Where a robot's forearm meets its elbow, a metal clamp 89 mm across and 11.6 wide, centred on the seam, holds the two together. It is split at two places by 1.2 mm gaps, and has 9 mm wide pockets for its screws. The links' shoulders stand 7.1 mm to either side of the seam and are 90 and 91 mm across. A cover is needed over the whole clamp: it keeps polishing dust, paste and splashes out of the gaps, and leaves nothing sharp for people who work beside the arm. A fitter must be able to move it aside by hand to reach the screws, and use it again. One goes on each arm, 4,000 a year.

A closed elastic band needs no fastener, and leaves no gap of its own. Moulded NBR suits the oily paste and stretches easily.

The bore is 87.2 mm, 2 % under the clamp's 89, so the band grips all round and lies tight over gaps and pockets. To come off, it climbs a shoulder of 91 mm at most, a stretch of just over 4 %, which a hand manages. It then waits on the link while the clamp is open.

It is 14 mm wide in the 14.2 mm between the shoulders. This covers the clamp and the grooves beside it, and the shoulders keep the band from wandering.

As moulded it is 2.4 mm thick, enough to bridge the 9 mm pockets. Both outer edges have 0.5 mm chamfers, and the plain section comes out of a two-part mould.

The model, in build123d:

```python
"""Forearm flat ring."""

import math
from collections import namedtuple
from build123d import *

LEAD = 0.5  # lead-in chamfer
EDGE = 0.3  # lead-in on thin walls
G_EIGHTH = 9.73  # ISO 228 G1/8
PITCH = {2: 0.4, 3: 0.5, 4: 0.7, 5: 0.8, 6: 1, 8: 1.25, G_EIGHTH: 0.907, 20: 1.5}
FLAT_RING_T = 1.5
WIDE_RING_W = 14
FORE_SEAM_R = 46
RING_STRETCH = 0.02  # the flat rings are moulded under size
DOWN = (Align.CENTER, Align.CENTER, Align.MAX)
Blend = namedtuple("Blend", "radius")  # of a hollow corner


def set_back(before, corner, after):
    """The two points at which a corner's chamfer or blend leaves its sides."""
    size, tip = corner[2], Vector(*corner[:2])
    sides = [(Vector(*other[:2]) - tip).normalized() for other in (before, after)]
    if isinstance(size, Blend):
        size = size.radius / math.tan(math.radians(sides[0].get_angle(sides[1]) / 2))
    return [tuple(tip + side * size)[:2] for side in sides]


def with_neighbours(profile):
    return zip(profile[-1:] + profile[:-1], profile, profile[1:] + profile[:1])


def chamfered(profile):
    """The corners of a closed profile; a third value at a corner is its chamfer, or its Blend."""
    return [point for before, corner, after in with_neighbours(profile) for point in (set_back(before, corner, after) if corner[2:] else [corner])]


def turn(profile, mode=Mode.ADD, at=Location()):
    """Revolves a profile of (radius, z) about the z axis of at."""
    blends = [corner for corner in profile if isinstance(corner[-1], Blend)]
    with BuildSketch(Plane(at * Plane.XZ.location)) as half:
        with BuildLine():
            Polyline(*chamfered([corner[:2] if corner in blends else corner for corner in profile]), close=True)
        make_face()
        for r, z, blend in blends:
            fillet(half.vertices().sort_by_distance((r, z, 0))[0], blend.radius)
    revolve(half.sketch, Axis(at.position, Plane(at).z_dir), mode=mode)


def pitch_of(hole):
    return hole.fine or PITCH[hole.d]


def drilled(hole):
    """The drill's size and full depth: it goes three pitches past a thread, and leaves 0.2 to ream."""
    if hole.kind == "tap":
        return round(hole.d - pitch_of(hole), 2), hole.depth + 3 * pitch_of(hole)
    return round(hole.d - 0.2 * (hole.kind == "ream"), 1), hole.depth


def drill(drillings):
    """Each hole runs down the z axis of its place, and ends in the drill's point."""
    for hole in drillings:
        d, depth = drilled(hole)
        with Locations(*[place * Pos(0, 0, EDGE) for place in hole.places]):
            Cylinder(hole.d / 2, EDGE + hole.depth, align=DOWN, mode=Mode.SUBTRACT)
            if hole.kind == "tap":
                Cylinder(d / 2, EDGE + depth, align=DOWN, mode=Mode.SUBTRACT)
            with Locations((0, 0, -EDGE - depth)):
                Cone(0, d / 2, 0.3 * d, align=DOWN, mode=Mode.SUBTRACT)
            if hole.kind == "sink":
                Cone(hole.d / 2, EDGE + hole.head[0] / 2, EDGE + (hole.head[0] - hole.d) / 2, align=DOWN, mode=Mode.SUBTRACT)
            elif hole.head:
                Cylinder(hole.head[0] / 2, EDGE + hole.head[1], align=DOWN, mode=Mode.SUBTRACT)


def flat_ring_profile(r, width):
    bore = (r - FLAT_RING_T) * (1 - RING_STRETCH)
    return [(bore, -width / 2), (r, -width / 2, LEAD), (r, width / 2, LEAD), (bore, width / 2)]


profile = flat_ring_profile(FORE_SEAM_R, WIDE_RING_W)
drillings = ()

with BuildPart() as part:
    turn(profile)
    drill(drillings)

result = part.part
```
